A welding robot's base has a stop pin that catches the turret at the ends of its turn. The pin sits in a bore in the rear wall and rocks in a soft sleeve. This part closes that bore from outside.
- The bore's mouth is 33 mm across, in a flat iron face. From the bore's centre the face reaches 34 mm to each side and 28 mm up.
- The pin's tail stands 4 mm out of the face. It is 13 mm thick across and 22 mm high, and must stay upright within a few degrees, yet be free to rock. The pin rocks sideways on a collar centred 2.5 mm inside the face, which has 0.1 mm of play to each side, until it meets the bore's inner edge, 3 mm away and 39 mm inside the face.
- Pin and sleeve must not come out backwards.
- Oil mist inside, grinding dust outside: the joint must be tight.
- It must come off from behind when the sleeve is worn.
- 100 a year.

The cap has three jobs: to hold the pin in, to keep it from turning, and to seal. I mill it from C45 plate, 62 × 44 × 8 mm, which stays inside the flat face, and paint it.

A slot 14.8 × 24 mm and 4.5 deep takes the tail. That leaves 0.9 mm on each flat, 1 mm at each end and 0.5 mm behind. The width is set by the rocking: the tail's end, 6.5 mm behind the middle of the collar, swings 3.1 × 6.5 / 36.5 + 0.1 = 0.65 mm. A 14 mm slot leaves only 0.5 mm on each flat, so the tail would strike the slot's side before the bore's edge catches the pin, and the cap's two screws would take the blow. I drill the screw holes 5.3 mm instead of the usual 5.5, so that 0.75 mm is still left if the cap sits 0.15 mm off centre in them. The price is that the pin can turn 6 degrees each way, where the 14 mm slot would hold it to 3. Under the slot 3.5 mm of steel remains.

An O-ring of 35 × 1.5 mm lies in a face groove 1.1 deep. The groove's inner edge is 34.5 mm across, just outside the 33 mm mouth.

Two M5 screws, 50 mm apart, hold the cap. They sit beside the slot's long sides, and their holes clear the groove by 3.1 mm. Both come out from behind.

The model, in OpenSCAD:

```openscad
// J1 stop cap.

$fn = 96;

eps = 0.01;

FACE_GROOVE = [2, 1.1];  // in a flat joint, for a cord of 1.5: width, depth
J1_STOP_BLADE = [13, 12, 4];
J1_STOP_CAP = [62, 44, 8];
J1_STOP_SLOT = [J1_STOP_BLADE[0] + 1.8, 24, 4.5];  // in the slot the tang swings 0.65 to each side
J1_STOP_O_RING = [35, 1.5];
J1_STOP_HOLE = 5.3;  // ISO 273, fine: it keeps the slot centred on the tang
J1_STOP_SCREW_CIRCLE = 50;

module oblong(x, y, corner) {
    offset(r = corner)
        square([x - 2 * corner, y - 2 * corner], center = true);
}

module face_groove(inside, cord) {
    r = (inside + cord) / 2;
    width = FACE_GROOVE[0];
    depth = FACE_GROOVE[1];
    rotate_extrude()
        translate([r - width / 2, -eps])
            square([width, depth + eps]);
}

difference() {
    // The cap, and the slot for the stop's tang.
    linear_extrude(J1_STOP_CAP[2])
        oblong(J1_STOP_CAP[0], J1_STOP_CAP[1], 10);
    translate([0, 0, -eps])
        linear_extrude(J1_STOP_SLOT[2] + eps)
            oblong(J1_STOP_SLOT[0], J1_STOP_SLOT[1], 3.5);

    face_groove(J1_STOP_O_RING[0], J1_STOP_O_RING[1]);

    for (side = [-1, 1])
        translate([side * J1_STOP_SCREW_CIRCLE / 2, 0, -eps])
            cylinder(d = J1_STOP_HOLE, h = J1_STOP_CAP[2] + 2 * eps);
}
```
